The top and bottom of a UV lamp tower are closed by the same part, 400 a year. Neighbours, from the tower's axis: six lamp holders at radius 135 mm, each with an 11.5 mm wire spigot and two M3 screws 42 mm apart; three M6 tie rods at 90.6 mm; two bars at 153.3 mm, held by M4 screws; and a 50 mm mist pipe in the middle. Below, six 10 mm pilots at 140 mm, midway between lamps, locate the tower. On top, a pipe fitting takes four M4 screws at 44 mm. A guard of 317 mm inside diameter wraps round and is screwed to the rim with M3. Lamp wires must pass inward near radius 66 mm. People shove the tower with 100 N.

One drawing serves both ends if every hole pattern is on it; a few unused holes cost less than a second part. It is a 317 mm disc, which fills the guard's bore and rounds it up.

The rim screws settle the thickness. Six M3 threads run radially into the edge, and 6 mm of plate leaves 1.5 mm of metal either side of them. The disc is laser-cut from 6061, which threads well; the threads and the holes near the rim are then drilled in a jig, and the plate is anodised.

The pilots get 10.5 mm holes, the rods 6.6 mm, the bars 4.5 mm and the wire spigots 12 mm. Holders and pipe fitting screw into tapped holes, so no nuts are needed inside the tower. Six 26 mm openings at radius 66 mm take grommets wherever wires pass, and a 54 mm centre hole clears the pipe by 2 mm.

The part in CadQuery (millimetres):

```python
"""Lamp plate."""

import math
import cadquery as cq

CLOCK = -73
GUARD_D, GUARD_T = 320, 1.5
GUARD_SCREW_ANGLES = (-84, 0, 84)
STILE_W = 20
STILE_T = 10
STILE_EDGE_R = 2
PLATE_T = 6
TUBE_R = 135
HOLDER_PITCH = 42
HOLDER_WIRE_D = 12
CORE_AF, CORE_T, ROD_AF = 176, 1, 17
PILLAR_R = 140
OPENING_R = 66
OPENING_D = 26
PILOT_HOLE = 10.5
PLATE_D = GUARD_D - 2 * GUARD_T
STILE_R = math.sqrt((PLATE_D / 2 - STILE_EDGE_R) ** 2 - (STILE_W / 2 - STILE_EDGE_R) ** 2) + STILE_EDGE_R - STILE_T / 2
ROD_R = (CORE_AF / 2 - CORE_T - ROD_AF / 2) / math.cos(math.radians(30))
TUBE_ANGLES = [CLOCK + 60 * k for k in range(6)]
FACE_ANGLES = [a + 30 for a in TUBE_ANGLES]
ROD_ANGLES = TUBE_ANGLES[1::2]
NOZZLE_ANGLES = [CLOCK + 90 * k for k in range(4)]
EYE_ANGLES = [a + 45 for a in NOZZLE_ANGLES]
RISER_D = 50
HUB_SCREW_R = 44
EDGE_THREAD = 7
CLEAR = {3: 3.4, 4: 4.5, 5: 5.5, 6: 6.6, 8: 9}
PITCH = {3: 0.5, 4: 0.7, 5: 0.8, 6: 1, 8: 1.25}
SIDES = (-1, 1)


def polar(r, angle, about=(0, 0)):
    return about[0] + r * math.cos(math.radians(angle)), about[1] + r * math.sin(math.radians(angle))


def pair(x, y=0):
    return [(-x, y), (x, y)]


def radial(angle, z=0):
    """A plane through the upright axis whose normal points outward at that angle; its y is up."""
    return cq.Plane(origin=(0, 0, z), xDir=(*polar(1, angle + 90), 0), normal=(*polar(1, angle), 0))


def tapped(d, face, depth, plane):
    """A blind thread from the face at that height, drilled three pitches deeper."""
    start = cq.Workplane(plane).workplane(offset=face)
    thread = start.circle(d / 2).extrude(-depth)
    drill = start.circle((d - PITCH[d]) / 2).extrude(-depth - 3 * PITCH[d])
    return thread.union(drill)


PILLARS = [polar(PILLAR_R, a) for a in FACE_ANGLES]
HOLDER_HOLES = [polar(s * HOLDER_PITCH / 2, a + 90, polar(TUBE_R, a)) for a in TUBE_ANGLES for s in SIDES]
RODS = [polar(ROD_R, a) for a in ROD_ANGLES]
HUB_HOLES = [polar(HUB_SCREW_R, a) for a in EYE_ANGLES]
GUARD_ANGLES = [90 * s + a for s in SIDES for a in GUARD_SCREW_ANGLES]

part = (
    cq.Workplane("XY")
    .circle(PLATE_D / 2)
    .circle(RISER_D / 2 + 2)
    .pushPoints([polar(OPENING_R, a) for a in FACE_ANGLES])
    .circle(OPENING_D / 2)
    .pushPoints([polar(TUBE_R, a) for a in TUBE_ANGLES])
    .circle(HOLDER_WIRE_D / 2)
    .pushPoints(PILLARS)
    .circle(PILOT_HOLE / 2)
    .pushPoints(RODS)
    .circle(CLEAR[6] / 2)
    .pushPoints(HOLDER_HOLES)
    .circle(3 / 2)
    .pushPoints(pair(STILE_R))
    .circle(CLEAR[4] / 2)
    .pushPoints(HUB_HOLES)
    .circle(4 / 2)
    .extrude(PLATE_T)
)
for angle in GUARD_ANGLES:
    part = part.cut(tapped(3, PLATE_D / 2, EDGE_THREAD, radial(angle, PLATE_T / 2)))

result = part
```
